- This piece is the inner guide for balls that turn back at the end of a rail carriage. It lies in a recess of the end cap, against the carriage body.
- Positions from rail centre and rail foot; depth from the body's end face.
- Balls of 6.35 mm leave the body at (±15, 16) and re-enter 9.1 mm bores at (±8.84, 32.91).
- Seen along the rail, their path is a half circle of 9 mm radius about (±11.92, 24.46), with a 7 mm bend at each end. The passage is 6.8 mm wide; the cap forms the outer half of each bend and everything beyond 7 mm depth.
- The cap also forms half of an 8.9 mm spigot, 2.5 mm long, in each bore. An oil sleeve with the same 6.8 mm passage follows 0.15 mm behind it.
- Grease reaches both passages through a duct in the cap, 2 mm wide at height 32.5 and 4 mm deep. This piece covers the duct and must not fill it.
- M3 screws pass at (±24.5, 32.5).
- The rail, 28 x 26 mm, runs through freely.
- Grease, up to 70 °C, balls at 1 m/s; 40,000 a year.

The balls rub along this piece in grease, so it is acetal, injection moulded. Parting it from the cap at 7 mm depth, the passage's widest line, leaves an open groove that comes straight out of the mould.

Each turn gets a half disc of 13.3 mm radius. The passage reaches 12.4 mm, so about 0.8 mm remains round it after draft. Where the balls leave the rail, it dips to 12.6 mm for a short way, and the wall there is about 0.65 mm. The back is rounded to follow the 7 mm bends.

A bridge 2 mm thick joins both half discs, so one piece serves both turns and they keep their spacing. It also covers the grease duct and leaves 2 mm of its depth free. Ears of 2.8 mm radius with 3.4 mm holes let the M3 screws pass through. The opening for the rail has at least 0.5 mm clearance.

Half spigots enter the return bores and complete those on the cap. Their mouths flare by 0.25 mm, so a small offset at the joint shows the balls no step.

The model, in build123d:

```python
"""Turn insert."""

import math
from build123d import *

RAIL_W, RAIL_H, RAIL_CORNER = 28, 26, 2.5
ROW_X, ROW_Y = 15, 16  # loaded row
PASSAGE_D = 6.8
LEAD_IN, LEAD_L = 0.25, 1  # flare on both sides of each joint between spigot and sleeve
TURN_R, TURN_LEAN, BEND_R = 9, 20, 7  # half circle round the rail's corner, with a bend at each end
TURN = Pos(ROW_X, ROW_Y) * Rot(0, 0, TURN_LEAN) * Pos(0, TURN_R)
RETURN_X, RETURN_Y, _ = (TURN * Pos(0, TURN_R)).position
FIT_CHAMFER = 0.25  # on the spigots' ends
BORE_D = 9.1  # return bores
SCREW_HOLE = 3.4
SEAL_SCREW = (24.5, 32.5)
INSERT_GAP = 0.6
DRAFT = 0.6
SPIGOT_D = 8.9
SPIGOT_H = 2.5
INSERT_R = 13.3
EAR_R = 2.8
BRIDGE_T, BRIDGE_TOP = 2, 35.5
HANGING = (Align.CENTER, Align.CENTER, Align.MAX)


def both_sides(x, y, z=0):
    return Locations((x, y, z), (-x, y, z))


def turn_path(lead):
    """The balls' way from the right raceway to its return bore, with straights of length lead."""
    first, last = [], []
    for degrees in range(0, 91, 10):
        out, z = BEND_R * (1 - math.cos(math.radians(degrees))), BEND_R * math.sin(math.radians(degrees))
        across = math.sqrt(TURN_R**2 - out**2)
        dip = math.tan(math.radians(TURN_LEAN)) * out * (1 - out / BEND_R) ** 4  # they leave the rail level
        first.append((out, -across - dip, z))
        last.append((out, across, z))
    with BuildLine() as path:
        Line((0, -TURN_R, -lead), first[0])
        Spline(first, tangents=[(0, 0, 1), (across, out, 0)])
        ThreePointArc(first[-1], (TURN_R, 0, BEND_R), last[-1])
        Spline(last[::-1], tangents=[(-across, out, 0), (0, 0, -1)])
        Line(last[0], (0, TURN_R, -lead))
    return TURN * path.wire()


def turn_passages():
    """The two ball passages of one end, as solids."""
    way = turn_path(SPIGOT_H + 1)
    with BuildPart() as passages:
        for n in range(25):
            centre, heading = way @ (n / 24), way % (n / 24)
            outward = Vector(centre.X, centre.Y) - TURN.position
            with BuildSketch(Plane(centre, outward.cross(heading), heading)):
                Circle(PASSAGE_D / 2)
        loft()
        mirror(about=Plane.YZ)
    return passages.part


def insert_blank(play=0):
    """Two half discs with screw ears and the bridge between them; grown by play, their seat in the cap."""
    with BuildPart() as blank:
        for place, radius in ((TURN, INSERT_R), (SEAL_SCREW, EAR_R)):
            with BuildSketch(), Locations(place):
                Circle(radius + play)
            extrude(amount=BEND_R, taper=DRAFT)
        with BuildSketch(Plane(TURN * Rot(90, 0, 0))):  # its back follows the bends
            with Locations((INSERT_R, 0)):
                SlotOverall(2 * INSERT_R, 2 * BEND_R)
        extrude(amount=2 * INSERT_R, both=True, mode=Mode.INTERSECT)
        with BuildSketch():
            Polygon((0, RAIL_H), (RAIL_W / 2, RAIL_H), (RETURN_X, RETURN_Y), (RETURN_X, BRIDGE_TOP + play), (0, BRIDGE_TOP + play), align=None)
            with Locations((RETURN_X, RETURN_Y)):
                Circle(BORE_D / 2 - play, mode=Mode.SUBTRACT)
        extrude(amount=BRIDGE_T)
        mirror(about=Plane.YZ)
    return blank.part


def lead_in():
    """The flare of a passage that opens downward at z = 0."""
    return Solid.make_cone(PASSAGE_D / 2 + LEAD_IN, PASSAGE_D / 2 - LEAD_IN, 2 * LEAD_L)


def spigot_halves(keep):
    """Cap and insert each carry half of the spigots that enter the return bores."""
    with BuildPart() as halves:
        with Locations((RETURN_X, RETURN_Y)):
            Cylinder(SPIGOT_D / 2, SPIGOT_H, align=HANGING)
        chamfer(halves.edges().sort_by(Axis.Z)[0], FIT_CHAMFER)
        with Locations((RETURN_X, RETURN_Y, -SPIGOT_H)):
            add(lead_in(), mode=Mode.SUBTRACT)
        split(bisect_by=Plane(TURN * Rot(0, 90, 0)), keep=keep)
        mirror(about=Plane.YZ)
    return halves.part


blank, spigots, passages = insert_blank(), spigot_halves(Keep.TOP), turn_passages()
with BuildPart() as insert:
    add([blank, spigots])
    with BuildSketch(Plane.XY.offset(BEND_R)):
        RectangleRounded(RAIL_W + 2 * INSERT_GAP, 2 * (RAIL_H + INSERT_GAP), RAIL_CORNER + INSERT_GAP)
    extrude(amount=-BEND_R, taper=DRAFT, mode=Mode.SUBTRACT)
    add(passages, mode=Mode.SUBTRACT)
    with both_sides(*SEAL_SCREW):
        Hole(SCREW_HOLE / 2)

result = insert.part
```
